A fan motor with a horizontal shaft has to be held behind an upright steel partition, 85 mm from it to the shaft's axis. Take the middle of the motor, on that axis, as datum. The motor is 100 mm in diameter and rests on two rubber rings 44 mm in diameter, whose flanges face outward 50 mm either side of the middle.

A strap goes over each ring from behind and needs a flat to land on, 5 mm short of the axis on the partition's side, with 4 mm tapping screws 61.5 mm from the middle and 32 mm above and below the axis. The partition has M5 nuts 30 mm either side of the middle, 60 mm above and below. Blower housings leave 75 mm free on each side. Motor and wheels weigh 4 kg and react with 0.5 N·m; 20,000 a year.

The straps close over the rings from behind, so the seats have to be open there. A U of 2 mm galvanised steel does it, made in a progressive die: a base on the partition and two arms, 100 mm apart inside, that just take the rings' flanges.

Each arm has a 44 mm arc cut into its end, which holds the ring over about 130 degrees and is open to the rear. Above and below the arc the arm's end turns outward into a flat for the strap, with 3.2 mm pilot holes. The flats end 68.5 mm from the middle, 6.5 mm short of the housings.

The arms are 84 mm tall and stand edgewise to the weight, their stiff way. The weight makes 40 N × 85 mm = 3.4 N·m at the partition. I run the base out to 140 mm tall to reach the nuts 120 mm apart, where that moment adds only 14 N to each of four screws. Their holes are 5.5 mm.

The model, in CadQuery:

```python
"""Motor cradle. About the shaft (x): a base on the partition, and two arms with seats for the rubber rings."""

import cadquery as cq

T2 = 2  # sheet: brackets
BEND = 1.25  # inside radius, in thicknesses
SET2 = (1 + BEND) * T2  # from an outer face to where its bend ends
PILOT = 3
SCROLL_FRONT = 85
MOTOR_L = 94
RING_D = 44
RING_FLANGE = 3
ARM_X = MOTOR_L / 2 + RING_FLANGE
STRAP_W = 14
STRAP_X = 61.5
STRAP_Y = -5
STRAP_Z = 32

base, arm, edge = -SCROLL_FRONT, ARM_X + T2, RING_D / 2 + 1
tip = STRAP_X + STRAP_W / 2

# base, arms and strap flanges, bent from one strip
part = (
    cq.Workplane("XY")
    .polyline([
        (tip, STRAP_Y),
        (ARM_X, STRAP_Y),
        (ARM_X, base + T2),
        (-ARM_X, base + T2),
        (-ARM_X, STRAP_Y),
        (-tip, STRAP_Y),
        (-tip, STRAP_Y - T2),
        (-arm, STRAP_Y - T2),
        (-arm, base),
        (arm, base),
        (arm, STRAP_Y - T2),
        (tip, STRAP_Y - T2),
    ])
    .close()
    .extrude(STRAP_Z + 10, both=True)
)
part = (
    part.edges("|Z and (not (>Y or <Y))")
    .filter(lambda e: abs(e.Center().x) < arm + 1)
    .fillet(BEND * T2)
)
part = (
    part.edges("|Z and (>Y or <Y)")
    .filter(lambda e: abs(e.Center().x) < arm + 1)
    .fillet(SET2)
)

# gap between the upper and lower flanges, open to the rear of the ring seats
gap = (
    cq.Workplane("XY", origin=(0, STRAP_Y - SET2, 0))
    .box(2 * tip + 2, 2 * SET2, 2 * edge, centered=(True, False, True))
)
part = part.cut(gap)

# base plate
plate = (
    cq.Workplane("XY", origin=(0, base, 0))
    .box(2 * (arm - SET2), T2, 140, centered=(True, False, True))
)
part = part.union(plate)

# ring seats, strap pilots and cradle screws
seats = cq.Workplane("YZ").circle(RING_D / 2).extrude(arm + 1, both=True)
pilots = (
    cq.Workplane("XZ", origin=(0, STRAP_Y + 1, 0))
    .rarray(2 * STRAP_X, 2 * STRAP_Z, 2, 2)
    .circle((PILOT + 0.2) / 2)
    .extrude(T2 + 2)
)
screws = (
    cq.Workplane("XZ", origin=(0, base + T2 + 1, 0))
    .rarray(60, 120, 2, 2)
    .circle(5.5 / 2)
    .extrude(T2 + 2)
)

result = part.cut(seats).cut(pilots).cut(screws)
```
